Design the cover under the hull of a small drone. It also has to hold the battery's latch. Datum, in mm: x from the centre plane, y rearward, z from the ground.

- Hull floor: z = 7.5. Outward of x = ±17, from y = 7.5 rearward, pads thicken it down to z = 6.3. Four 3.6 mm bosses at (±11.5, −48.5) and (±11.5, 23.3) end at z = 4.1 and take 1.7 mm screws.
- Video module: x ±12, y −12 to 18, lowest point z = 2.9. It gives off 1.2 W.
- Downward camera: 6 mm lens at (0, −43), ending at z = 2.5. It needs a clear view and protection from stones.
- Battery latch: a tongue 13 wide with its underside at z = 5.6 comes in over the rear edge. Its barb reaches down to z = 4.3, with the holding face at y = 25. In a drop the pack pulls rearward with 45 N.

Stay within x ±20, y −57 to 29.5 and above z = 0.3. Yearly need: 200,000.

A shallow ABS tray, injection moulded with 1.1 mm walls, does all this in one piece, except that the lens still needs a window. Its sides lean 14° and its bottom lies at z = 1.5.

For the latch, three ribs 1 mm thick start at y = 25.2, so the barb drops in with 0.2 mm of play. They overlap it by 1.1 mm. The drop load presses on 3 × 1 × 1.1 = 3.3 mm², about 14 MPa, and the ribs run into the rear wall for support. A notch in that wall lets the tongue through.

The lens looks out of a 6.4 mm hole and ends 1 mm inside the outer face. Four skids stand another 1 mm lower and keep broad stones off it. But they are 24 mm apart, and a round stone less than about 11 mm across enters the hole far enough to touch the lens, so as drawn the lens is not protected from small stones. Before the cover is made, the hole needs a recess 8 mm wide and 0.5 mm deep in the outer face, with a clear polycarbonate disc, 7.8 × 0.5 mm, glued into it. Six slots, 17 × 1.6 mm, let the video module's heat out.

The screw pillars take the hull's bosses 0.8 mm deep, which locates the cover, and the screw heads sink into wells.

The part in FreeCAD (millimetres):

```python
"""Belly cover."""

import math
import FreeCAD as App
import Part
from FreeCAD import Vector

THIN = 1.0                      # lids and ribs
RIB_DRAFT = 0.6
SHUT_OFF = 3.2                  # lean of an edge along which the halves of a mould shut on each other
CLEAR_D = 1.9
WELL_D = 3.6
BOSS_D = 3.6
COLUMN_D = 5.7
REGISTER = 0.8
FLOOR_Z = 7.5
LENS_D = 6
BELLY, BELLY_Z, BELLY_JOINT = (16.5, -54, 28.5), 1.5, 4.1
BELLY_SCREWS = [(11.5, -48.5), (11.5, 23.3)]
FLOW_Y = -43
LATCH_HALF = 6.5
LATCH_CATCH = 25
LATCH_Z = 5.6
LATCH_PLAY = 0.2
SKID_Z = 0.5                                                 # the belly's skids guard the lens on uneven ground


def both(points):
    """Each point and its mirror image across the centre plane."""
    return [(side * p[0], *p[1:]) for p in points for side in (1, -1)]


def outline(x0, x1, y0, y1, z, r=0, inset=0.0):
    """A closed rectangular wire with corners of radius r, moved inward by inset."""
    x0, x1, y0, y1 = x0 + inset, x1 - inset, y0 + inset, y1 - inset
    if not r:
        return Part.makePolygon([Vector(x0, y0, z), Vector(x1, y0, z), Vector(x1, y1, z), Vector(x0, y1, z), Vector(x0, y0, z)])
    r -= inset
    arcs = []
    for x, y, start in ((x1 - r, y0 + r, -90), (x1 - r, y1 - r, 0), (x0 + r, y1 - r, 90), (x0 + r, y0 + r, 180)):
        angles = [math.radians(start + turn) for turn in (0, 45, 90)]
        arcs.append([Vector(x + r * math.cos(a), y + r * math.sin(a), z) for a in angles])
    edges = []
    for arc, following in zip(arcs, arcs[1:] + arcs[:1]):
        edges.append(Part.Arc(*arc).toShape())
        edges.append(Part.LineSegment(arc[2], following[0]).toShape())
    return Part.Wire(edges)


def block(x0, x1, y0, y1, z0, z1, draft, r=0, inset=0.0):
    """The outline at z0, narrowing toward z1 by the draft; a negative draft widens it."""
    first = outline(x0, x1, y0, y1, z0, r, inset)
    last = outline(x0, x1, y0, y1, z1, r, inset + abs(z1 - z0) * math.tan(math.radians(draft)))
    return Part.makeLoft([first, last], True, True)


def rib(x0, x1, y0, y1, tip, root):
    return block(x0, x1, y0, y1, tip, root, -RIB_DRAFT)


def peg(at, d, z0, z1, draft=0.0):
    """A round of diameter d at z0, narrowing toward z1 by the draft."""
    base, way, h = Vector(at[0], at[1], z0), Vector(0, 0, math.copysign(1, z1 - z0)), abs(z1 - z0)
    if not draft:
        return Part.makeCylinder(d / 2, h, base, way)
    return Part.makeCone(d / 2, d / 2 - h * math.tan(math.radians(draft)), h, base, way)


def pair(*shapes):
    return [copy for shape in shapes for copy in (shape, shape.mirror(Vector(0, 0, 0), Vector(1, 0, 0)))]


def column(at, joint, root):
    """The pillar that a screw passes through; the boss of the other piece enters its tip."""
    return peg(at, COLUMN_D, joint - math.copysign(REGISTER, root - joint), root, -RIB_DRAFT)


def column_holes(at, joint, outside):
    way = math.copysign(1, outside - joint)
    return [peg(at, BOSS_D + 0.2, joint, joint - way * (REGISTER + 0.1), -5), peg(at, CLEAR_D, joint - way * 0.1, joint + way * 1.1),
            peg(at, WELL_D, joint + way * THIN, outside, -RIB_DRAFT)]


def belly_form(inset):
    half, front, rear = BELLY
    return block(-half, half, front, rear, FLOOR_Z + inset, BELLY_Z + inset, 14, 5, inset * 0.8)


def belly_notch():
    """The pack's latch lies in it."""
    return block(-LATCH_HALF - 0.5, LATCH_HALF + 0.5, LATCH_CATCH - 1, BELLY[2] + 2, LATCH_Z - LATCH_PLAY, FLOOR_Z + 1, -SHUT_OFF)


def slot(y, length, width, z, height):
    """A slot along x with round ends, centred on x = 0."""
    r = width / 2
    x = length / 2 - r
    wire = Part.Wire([
        Part.LineSegment(Vector(-x, y - r, z), Vector(x, y - r, z)).toShape(),
        Part.Arc(Vector(x, y - r, z), Vector(x + r, y, z), Vector(x, y + r, z)).toShape(),
        Part.LineSegment(Vector(x, y + r, z), Vector(-x, y + r, z)).toShape(),
        Part.Arc(Vector(-x, y + r, z), Vector(-x - r, y, z), Vector(-x, y - r, z)).toShape(),
    ])
    return Part.Face(wire).extrude(Vector(0, 0, height))


joint = BELLY_JOINT
cover = belly_form(0)
cover = cover.makeFillet(1.2, [e for e in cover.Edges if abs(e.CenterOfMass.z - BELLY_Z) < 0.01])
cover = cover.cut(belly_form(1.1))
cover = cover.fuse([column(at, joint, BELLY_Z + 0.5) for at in both(BELLY_SCREWS)]).removeSplitter()
cover = cover.cut([hole for at in both(BELLY_SCREWS) for hole in column_holes(at, joint, BELLY_Z - 1)])
cover = cover.fuse(pair(*[block(12, 13.1, y - 4, y + 4, SKID_Z, BELLY_Z + 0.3, -3, 0.5) for y in (-39, 14)])).removeSplitter()
# three ribs catch the barb of the latch
ribs = [rib(x - THIN / 2, x + THIN / 2, LATCH_CATCH + LATCH_PLAY, BELLY[2], LATCH_Z, BELLY_Z).common(belly_form(0.55)) for x in (-4.5, 0, 4.5)]
cover = cover.fuse(ribs).removeSplitter()
cover = cover.cut(belly_notch())
openings = [slot(2 + (i - 2.5) * 4.5, 17, 1.6, BELLY_Z - 1, 3) for i in range(6)]
openings.append(Part.makeCylinder(LENS_D / 2 + 0.2, 3, Vector(0, FLOW_Y, BELLY_Z - 1)))
cover = cover.cut(openings)

result = cover.removeSplitter()
Part.show(result)
```
